A mobile whiteboard stands on two of these, one near each end, and each spreads the load to two casters. Take the top centre of its seat under the panel as datum, x outward along the board: two M10 screws pass at x = ±10 mm, with a 38 x 30 mm block clamped beneath them, and the casters stand at x = 99, y = ±360 mm. Each caster screws into a 25 mm boss whose shoulder is 75 mm below the datum and whose 20 mm pilot points up. One caster may carry 314 N and take a 750 N level knock; the foot lies across the board's travel and must pass between the sides of an 800 mm door, and 4,000 are needed a year from one set of forming tools.

Four thousand identical feet from one tool suit a pressed shell. I use 3 mm S235, drawn from a laser-cut blank, trimmed and then pierced so that the holes stay true. The plan is a shallow V, the same front and rear, so one shape serves both ends of the board. It measures 768 mm over the toes.

Depth follows the bending: 50 mm at the crown, 24 mm at the toes. With 314 N on a caster, the root sees about 30 MPa. A level knock twists the open channel, which is why the sheet is 3 mm; that case needs a test.

Walls lean 2° to leave the tool, and the top edge has a 9 mm outside radius, 6 mm inside. The crown is flat where it is clamped. Screw holes are 11 mm. The toes have 20.2 mm holes that locate the boss pilots for welding from above.

The part in CadQuery (millimetres):

```python
"""Foot."""

import math
import cadquery as cq

SCREW_HOLE = 11
SCREW_PITCH = 20
STEM_X = 99
STEM_Y = 360  # half the wheelbase: 100 N at the top edge lifts no wheel, and the toes pass an 800 door
FOOT_H, CROWN_DEPTH, TOE_DEPTH = 96, 50, 24
FOOT_EDGE_R, FOOT_DRAFT = 9, 2
FOOT_T, FOOT_TRIM = 3, 6  # hot-rolled pickled sheet, and the skirt that is trimmed off after drawing
TOE_W, TOE_OVER, TOE_R = 44, 22, 14
INNER_APEX, INNER_R, OUTER_APEX, OUTER_R = -43, 200, 26, 250  # the V from above
CROWN_FLAT, CROWN_BLEND, TOE_FLAT, TOE_BLEND = 70, 100, 28, 25  # the top from the side
RIM_CROWN, RIM_TOE, RIM_BLEND = 70, 335, 60  # the rim from the side
WELD_PLAY = 0.2
PILOT_D = 20
REACH, SPLAY = math.hypot(STEM_X, STEM_Y), math.atan2(STEM_X, STEM_Y)
SIDES = (-1, 1)
SCREW_XS = [s * SCREW_PITCH / 2 for s in SIDES]


def outline(face, inset):
    """The outer wire of a face, drawn in by inset."""
    wire = face.outerWire()
    return wire.offset2D(-inset)[0] if inset else wire


def foot_plan():
    """The V of the foot from above: a waist, and two arms that taper to square toes."""
    along, sin, cos = REACH + TOE_OVER, math.sin(SPLAY), math.cos(SPLAY)
    (inner_x, inner_y), (outer_x, outer_y) = (
        (along * sin + s * TOE_W / 2 * cos, along * cos - s * TOE_W / 2 * sin) for s in SIDES
    )
    points = [
        (INNER_APEX, 0, 0),
        (inner_x, -inner_y, 0),
        (outer_x, -outer_y, 0),
        (OUTER_APEX, 0, 0),
        (outer_x, outer_y, 0),
        (inner_x, inner_y, 0),
    ]
    plan = cq.Face.makeFromWires(cq.Wire.makePolygon(points, close=True))
    plan = plan.fillet2D(TOE_R, [v for v in plan.Vertices() if abs(v.Y) > STEM_Y])
    for apex, radius in ((INNER_APEX, INNER_R), (OUTER_APEX, OUTER_R)):
        corner = min(plan.Vertices(), key=lambda v: math.hypot(v.X - apex, v.Y))
        plan = plan.fillet2D(radius, [corner])
    return plan


def foot_form(inset=0):
    """The solid under the foot's outer skin, or under a skin that lies inset below it."""
    toe_z, far = TOE_DEPTH - FOOT_H, REACH + 2 * TOE_OVER
    # the side starts at -inset, so that it ends up on the axis once it is drawn in
    points = [
        (-inset, 0, -2 * FOOT_H),
        (far, 0, -2 * FOOT_H),
        (far, 0, toe_z),
        (REACH - TOE_FLAT, 0, toe_z),
        (CROWN_FLAT, 0, 0),
        (-inset, 0, 0),
    ]
    side = cq.Face.makeFromWires(cq.Wire.makePolygon(points, close=True))
    for x, radius in ((CROWN_FLAT, CROWN_BLEND), (REACH - TOE_FLAT, TOE_BLEND)):
        side = side.fillet2D(radius, [min(side.Vertices(), key=lambda v: abs(v.X - x))])
    top = (
        cq.Workplane("XZ")
        .add(outline(side, inset))
        .toPending()
        .revolve(360, (0, 0, 0), (0, 1, 0))
    )
    return (
        cq.Workplane("XY")
        .add(outline(foot_plan(), inset))
        .toPending()
        .extrude(FOOT_H + 2 * FOOT_TRIM, taper=FOOT_DRAFT)
        .translate((0, 0, -FOOT_H - FOOT_TRIM))
        .intersect(top)
        # the upper edges of the drafted walls
        .faces()
        .filter(lambda f: 0 < f.normalAt().z < 0.1)
        .edges()
        .filter(lambda e: e.BoundingBox().zmin > -FOOT_H)
        .fillet(FOOT_EDGE_R - inset)
    )


def foot_arch():
    """The room under the foot's rim."""
    rim = [(RIM_CROWN, -CROWN_DEPTH), (RIM_TOE, -FOOT_H), (2 * STEM_Y, -FOOT_H)]
    points = [(-y, z) for y, z in rim[::-1]] + rim
    points += [(2 * STEM_Y, -2 * FOOT_H), (-2 * STEM_Y, -2 * FOOT_H), points[0]]
    profile = (
        cq.Sketch()
        .polygon(points)
        .vertices(cq.selectors.BoxSelector((-STEM_Y, -2 * FOOT_H, -1), (STEM_Y, 0, 1)))
        .fillet(RIM_BLEND)
        .reset()
    )
    return cq.Workplane("YZ").placeSketch(profile).extrude(REACH, both=True)


foot = (
    foot_form()
    .cut(foot_form(FOOT_T))
    .cut(foot_arch())
    .pushPoints([(x, 0) for x in SCREW_XS])
    .hole(SCREW_HOLE)
    .pushPoints([(STEM_X, s * STEM_Y) for s in SIDES])
    .hole(PILOT_D + WELD_PLAY)
)

result = foot
```
